Please draw the support for the rear end of a fixed sheet cover, on a machine of which we build 200 a year. Datum: deck surface on the machine's centre line, y rearwards, mm.

The 4 mm deck has holes for sunk M3 x 12 screws from below at x ±45, y 227. The cover's top has its underside at height 22, and M3 x 8 screws come down through its 1.5 mm sheet at x ±25, y 227. Inside, the cover is 110 wide with a 1.5 bend radius, and it ends at y 232. The web of a moving yoke comes as far as y 219 and can overrun by 4.3; the yoke's two cheeks, at x ±58 to ±70, run on outside the cover to y 256. The only load is a hand leaning on the cover.

A plain piece of flat bar does this: 104 x 22 x 6 mm in 6061-T6, sawn, then drilled and tapped in a jig. Its 22 mm height is the gap between deck and cover.

With 6 mm of thickness the front face stands at y 224, so 0.7 mm is left when the yoke overruns fully. An M3 thread still has 1.5 mm of metal on each side.

The length stops 3 mm short of the cover's walls at each end, which keeps the corners out of its bends. The lower threads are 9.5 mm deep for screws that enter by 8, and the upper ones 8 mm deep for 6.5. They stand at different x, so the holes can't meet.

The part in FreeCAD (millimetres):

```python
"""Rear bar. Origin in the middle of its foot, which stands on the deck at y 227."""

import math
import FreeCAD as App
import Part
from FreeCAD import Vector

UP = Vector(0, 0, 1)
DOWN = Vector(0, 0, -1)
SIDES = (-1, 1)
G18 = 9.728  # G1/8 pipe thread, ISO 228
PITCH = {3: 0.5, 4: 0.7, 5: 0.8, 6: 1, 8: 1.25, G18: 0.907, 12: 1.25, 20: 1.5}
TAP_DRILL = {3: 2.5, 4: 3.3, 5: 4.2, 6: 5, 8: 6.8, G18: 8.8, 20: 18.5}
SHEET = 1.5
DECK_TOP = 147
COVER_TOP = 170.5
END_T, END_X, END_SCREW_X = 6, 52, 45  # the bars under both ends of the cover
COVER_REAR_SCREW_X = 25


def point(d):
    """Length of a drill's point."""
    return d / 2 / math.tan(math.radians(59))


def tap(shape, spots, way, size, depth):
    core, drilled = TAP_DRILL[size], depth + math.ceil(4 * PITCH[size]) / 2
    for spot in spots:
        shape = shape.cut(Part.makeCylinder(size / 2, depth, spot, way))
        shape = shape.cut(Part.makeCylinder(core / 2, drilled - depth, spot + way * depth, way))
        shape = shape.cut(Part.makeCone(core / 2, 0, point(core), spot + way * drilled, way))
    return shape


high = COVER_TOP - SHEET - DECK_TOP
p = Part.makeBox(2 * END_X, END_T, high, Vector(-END_X, -END_T / 2, 0))
p = tap(p, [Vector(s * END_SCREW_X, 0, 0) for s in SIDES], UP, 3, 9.5)
p = tap(p, [Vector(s * COVER_REAR_SCREW_X, 0, high) for s in SIDES], DOWN, 3, 8)

result = p
Part.show(result)
```
